This rail ties a leg to the central spine under a chest of drawers. Two are used in each chest, at the front left and rear right corners, so we need 1,000 a year.

Datum: a point on the spine's centreline, level with the flat underside of the case. The rail's centreline starts there and runs out at 39 degrees to the spine, toward the rear as seen at the right-hand end. The spine is 20 mm thick and 56 mm high, with its top against the case. A mirrored rail meets its other flank, and two 10 x 60 mm dowels run through the spine into both rails.

The leg's axis meets the case 240 mm along the rail and leans outward by 10 degrees. The leg has a flat for the rail, parallel to its axis and 21 mm from it.

A caught foot puts 63 N m into the joint. The case's bottom has a hole for a 5 x 50 screw 100 mm along the rail, and the screw passes 14 mm of wood there. The rail may hang down 90 mm at most.

Both ends are set by what they meet. One is mitred to lie along the spine's flank. The other leans 10 degrees to sit on the leg's flat, so the rail is about 203 mm long on its upper centreline and 213 mm below.

The section is 30 x 56 mm, in teak with the grain lengthwise. Taking all 63 N m, it sees about 4.4 MPa beside the screw's pilot hole.

Each end has two 10 mm dowel holes, 15 and 39 mm below the top, bored square to the end face so that the joint closes straight. They are 31 mm deep at the leg. At the spine they are 21 mm deep and set toward the blunt corner of the mitre, where a dowel stays within the slanting wood. A 3.5 mm pilot in the flat top, 36.5 mm deep, takes the screw.

The ends are sawn and the holes bored in a jig. Turned half round, the same piece fits the opposite corner.

The part in CadQuery (millimetres):

```python
"""Left rail."""

from math import cos, radians, sin, tan
import cadquery as cq

PANEL = 18
GLUE_ROOM = 1  # under each end of a dowel
FRAME_SCREW = dict(d=5, length=50, head=14, head_h=3, pilot=3.5)  # washer head
TIP_ROOM = 0.5  # under a screw's point
LEAN = 10
LEG_FLAT = 21  # from the leg's axis to the rail's seat
RAIL_H, RAIL_ANGLE = 56, 39
RAIL_T = 30
REACH = 240
SPINE_T = 20
BASE_DOWEL, BASE_DOWEL_L = 10, 60
LEG_BORE, FORK_BORE = BASE_DOWEL_L / 2 + GLUE_ROOM, (BASE_DOWEL_L - SPINE_T) / 2 + GLUE_ROOM
BASE_DOWELS = (15, 39)  # below the rail's top
FORK_DOWEL_X = 27  # along the spine, from the datum
RAIL_SCREW_X = 100  # along the rail
BASE_SINK = 4


def pilot(screw, grip):
    """Diameter and depth of the pilot hole for a screw that first passes so much."""
    return screw["pilot"], screw["length"] - grip + TIP_ROOM


BASE_PILOT = pilot(FRAME_SCREW, PANEL - BASE_SINK)


def bore(body, places, d, depth):
    for place in places:
        body = body.cut(cq.Workplane(place).circle(d / 2).extrude(depth))
    return body


def leg_seat(depth):
    """On the leg's flat, so far below the case; z points into the rail."""
    a = radians(LEAN)
    x = REACH - LEG_FLAT / cos(a) + depth * tan(a)
    return cq.Plane(origin=(x, 0, -depth), xDir=(0, 1, 0), normal=(-cos(a), 0, -sin(a)))


def fork_seat(hand, depth):
    """On a rail's face against the spine, so far below the case; z points into the spine."""
    a = radians(RAIL_ANGLE)
    x = FORK_DOWEL_X * cos(a) + SPINE_T / 2 * sin(a)
    y = hand * (SPINE_T / 2 * cos(a) - FORK_DOWEL_X * sin(a))
    return cq.Plane(origin=(x, y, -depth), xDir=(0, 0, 1), normal=(-sin(a), -hand * cos(a), 0))


def fork_end(hand, y):
    """Where the rail's face against the spine begins, at so much y."""
    a = radians(RAIL_ANGLE)
    return (SPINE_T / 2 - hand * y * cos(a)) / sin(a)


hand = 1

# side view, cut to the leg's lean
side = (
    cq.Workplane("XZ")
    .polyline([
        (-REACH / 2, 0),
        (leg_seat(0).origin.x, 0),
        (leg_seat(RAIL_H).origin.x, -RAIL_H),
        (-REACH / 2, -RAIL_H),
    ])
    .close()
    .extrude(RAIL_T / 2, both=True)
)

# top view, mitred against the spine
plan = (
    cq.Workplane("XY")
    .polyline([
        (fork_end(hand, -RAIL_T / 2), -RAIL_T / 2),
        (REACH, -RAIL_T / 2),
        (REACH, RAIL_T / 2),
        (fork_end(hand, RAIL_T / 2), RAIL_T / 2),
    ])
    .close()
    .extrude(-RAIL_H)
)

bar = side.intersect(plan)
bar = bore(bar, [leg_seat(depth) for depth in BASE_DOWELS], BASE_DOWEL, LEG_BORE)

# the fork's seat faces the spine, so its bores run backwards into the rail
bar = bore(bar, [fork_seat(hand, depth) for depth in BASE_DOWELS], BASE_DOWEL, -FORK_BORE)

screw_place = cq.Plane(origin=(RAIL_SCREW_X, 0, 0), xDir=(1, 0, 0), normal=(0, 0, -1))
bar = bore(bar, [screw_place], *BASE_PILOT)

result = bar
```
